Design the ring that joins a translucent head to the body of a small indoor robot. It shows as a band round the neck.

Datum: the plane of the head's rim, tilted 29 degrees down towards the front, its origin on the body's axis 311 mm above the floor. The rim is a rounded oval from x = -77 to 90 and 164 mm wide, with a 1.8 mm wall, and is bonded in. Below, the ring sits in the body's neck, a 2.5 mm wall whose surface you get. Seen from the side, the neck's edge is an arc through heights 357, 302 and 285 mm at 80 mm behind, 15 mm ahead and 110 mm ahead of the axis.

A flat lamp plate is screwed up against the underside, 8 mm below the datum, with M3 screws at (83, 0) and (-33, ±66). A child may lean on the head with 100 N. Fifty a year.

Three irregular outlines meet here: the head's oval, the body's egg and a curved neck edge. Printing in ABS makes them in one piece without a tool, and ABS bonds well to the body and takes sanding and silver paint.

The head drops into a recess with 0.4 mm of play round it and stands on a ledge reaching 5 mm in from the rim's outline. The 100 N therefore presses on a ledge about 8 mm deep, and the glue only keeps the head from lifting out. The weak spot is where the ledge joins the band, only about 1 mm thick at the back and sides. With the whole load on a quarter of the ring, some 130 mm, and a lever of 1.8 mm, the bending stress there is 100 × 1.8 × 6 / (130 × 1²) = 8 MPa, which printed ABS bears. Below the band, a spigot reaches down inside the neck to the 8 mm level. It leads the ring in but does not centre it closely: at the neck's edge it stands about 0.3 mm off the wall at the back, 1.4 mm at the sides and 2 mm in front, and more further down. The ring must therefore be set by hand to an even step all round while the glue sets. The bond is the neck's edge, 2.5 mm wide and about 540 mm round, or 1350 mm²; even 100 N in shear is under 0.1 MPa there, which ABS cement holds easily.

The visible band follows the body's surface, 0.6 mm proud, so a small mismatch with the formed neck looks intended. Measured along that surface, it is about 9 mm high at the back and 6 mm in front.

Three 9 mm bosses, 7.4 mm tall, take heat-set M3 inserts for the lamp plate, since threads cut in the print would wear.

The model, in CadQuery:

```python
"""Collar."""

import math
import cadquery as cq

FLOOR_GAP = 13
BODY_TOP = 335
BODY_FAN = 22  # the sections fan forward from level to this angle
BODY_BACK = (-83, -135, -129, -175, -116, -66)
BODY_FRONT = (151, 154, 159, 146, 121, 99)
BODY_HALF = (121, 123, 134, 119, 98, 79)
BODY_FULL_BACK, BODY_FULL_FRONT = (3.7, 3.1, 3.5, 2.1), (3.2, 5.1, 2.9, 1.9)  # 2 is an ellipse, 5 nearly square
DRAFT = 1.5  # each half leans in from the seam
BOND = 0.1
NECK_LINE = ((-80, 357), (15, 302), (110, 285))  # the collar's lower edge seen from the side (x, z)
COLLAR_LINE = ((-80, 370), (15, 310), (110, 290))  # its upper edge
HEAD_Z = 311
HEAD_TILT = 29
HEAD_BACK = (-77, -74, -58, -38, 16)
HEAD_FRONT = (90, 87, 89, 70, 16)
HEAD_HALF = (82, 79, 80, 54, 0)
HEAD_FULL_BACK, HEAD_FULL_FRONT = (2.0, 2.0, 1.9), (2.3, 2.35, 2.1)
HEAD = cq.Location((0, 0, HEAD_Z), (0, 1, 0), HEAD_TILT)
COLLAR_PROUD = 0.6
COLLAR_DEPTH = 8
COLLAR_PLAY = 0.4
COLLAR_SEAT = 5
NECK_SCREWS = ((83, 0), (-33, 66), (-33, -66))
BOSS_D = 8.4
INSERT_D = 4


def blend(controls, u):
    n = len(controls) - 1
    return sum(math.comb(n, i) * u**i * (1 - u) ** (n - i) * value for i, value in enumerate(controls))


def oval(back, front, half, full_back, full_front, turn, lean=0.0):
    """The point of a rounded oblong that lies at that turn (radians) from its nose."""
    c, s = math.cos(turn), math.sin(turn)
    n = (full_back + full_front) / 2 + (full_front - full_back) / 2 * c
    r = (abs(c) ** n + abs(s) ** n) ** (-1 / n)
    return (back + front) / 2 + ((front - back) / 2 - lean * half * r * s) * r * c, half * r * s


def fan(u):
    return math.radians(BODY_FAN) * u * abs(u)


def body_at(u, turn):
    sizes = (blend(c, u) for c in (BODY_BACK, BODY_FRONT, BODY_HALF, BODY_FULL_BACK, BODY_FULL_FRONT))
    x, y = oval(*sizes, turn, math.tan(math.radians(DRAFT)))
    return cq.Vector(x * math.cos(fan(u)), y, FLOOR_GAP + (BODY_TOP - FLOOR_GAP) * u - x * math.sin(fan(u)))


def outward(surface, u, turn, step=1e-4):
    return (surface(u, turn + step) - surface(u, turn - step)).cross(surface(u + step, turn) - surface(u - step, turn)).normalized()


def body_point(u, turn, inset=0.0):
    """The point that lies inset under the body's skin, in the plane of section u."""
    normal, axis = outward(body_at, u, turn), cq.Vector(math.sin(fan(u)), 0, math.cos(fan(u)))
    level = normal - axis * normal.dot(axis)
    return body_at(u, turn) - level * (inset / level.dot(level))


def spline(points):
    return cq.Edge.makeSpline(points, parameters=list(range(len(points))))


def steps(first, last, count):
    return [first + (last - first) * k / count for k in range(count + 1)]


def half_rib(u, inset):
    points = [body_point(u, turn, inset) for turn in steps(0, math.pi, 24)]
    for end in (0, -1):
        points[end] = cq.Vector(points[end].x, 0, points[end].z)
    return points


def body(inset, low, high):
    """The whole egg between two sections."""
    ribs = [half_rib(u, inset) for u in steps(low, high, max(4, round(14 * (high - low))))]
    return cq.Solid.makeLoft(
        [cq.Wire.assembleEdges([spline(rib), spline([cq.Vector(p.x, -p.y, p.z) for p in rib[::-1]])]) for rib in ribs]
    )


def above(line):
    """All that lies above an arc of the side view."""
    return (
        cq.Workplane("XZ", origin=(0, 150, 0))
        .moveTo(*line[0])
        .threePointArc(line[1], line[2])
        .lineTo(line[2][0], 420)
        .lineTo(line[0][0], 420)
        .close()
        .extrude(300)
        .val()
    )


def head_rim(z, back, front=None, half=None, full=0.0):
    """The outline of the head's rim at height z, grown by so much."""
    sizes = (HEAD_BACK[0] - back, HEAD_FRONT[0] + (front or back), HEAD_HALF[0] + (half or back), HEAD_FULL_BACK[0], HEAD_FULL_FRONT[0] + full)
    points = [oval(*sizes, turn) for turn in steps(math.pi, 3 * math.pi, 32)[:-1]]
    return cq.Workplane("XY", origin=(0, 0, z)).spline(
        points, periodic=True, parameters=list(range(len(points) + 1)), makeWire=True
    )


to_head = HEAD.inverse
kept = cq.Workplane(obj=above(NECK_LINE).moved(to_head * cq.Location((0, 0, BOND)))).union(
    head_rim(-COLLAR_DEPTH, 0.6, 3, 1.3, 0.05).extrude(45)  # spigot in the shell's neck
)

screws = cq.Workplane("XY", origin=(0, 0, -COLLAR_DEPTH)).pushPoints(NECK_SCREWS)
bosses = screws.circle(BOSS_D / 2 + 0.3).extrude(COLLAR_DEPTH - 0.6)
inserts = (
    cq.Workplane("XY", origin=(0, 0, -COLLAR_DEPTH))
    .pushPoints(NECK_SCREWS)
    .circle(INSERT_D / 2)
    .extrude(COLLAR_DEPTH - 0.6)
)

collar = (
    cq.Workplane(obj=body(-COLLAR_PROUD, 0.74, 1.08).moved(to_head))
    .cut(cq.Workplane(obj=above(COLLAR_LINE).moved(to_head)))
    .intersect(kept)
    .cut(head_rim(-BOND, COLLAR_PLAY).extrude(50))  # seat of the head
    .cut(head_rim(-20, -COLLAR_SEAT).extrude(40))
    .union(bosses)
    .cut(inserts)
)

result = collar
```
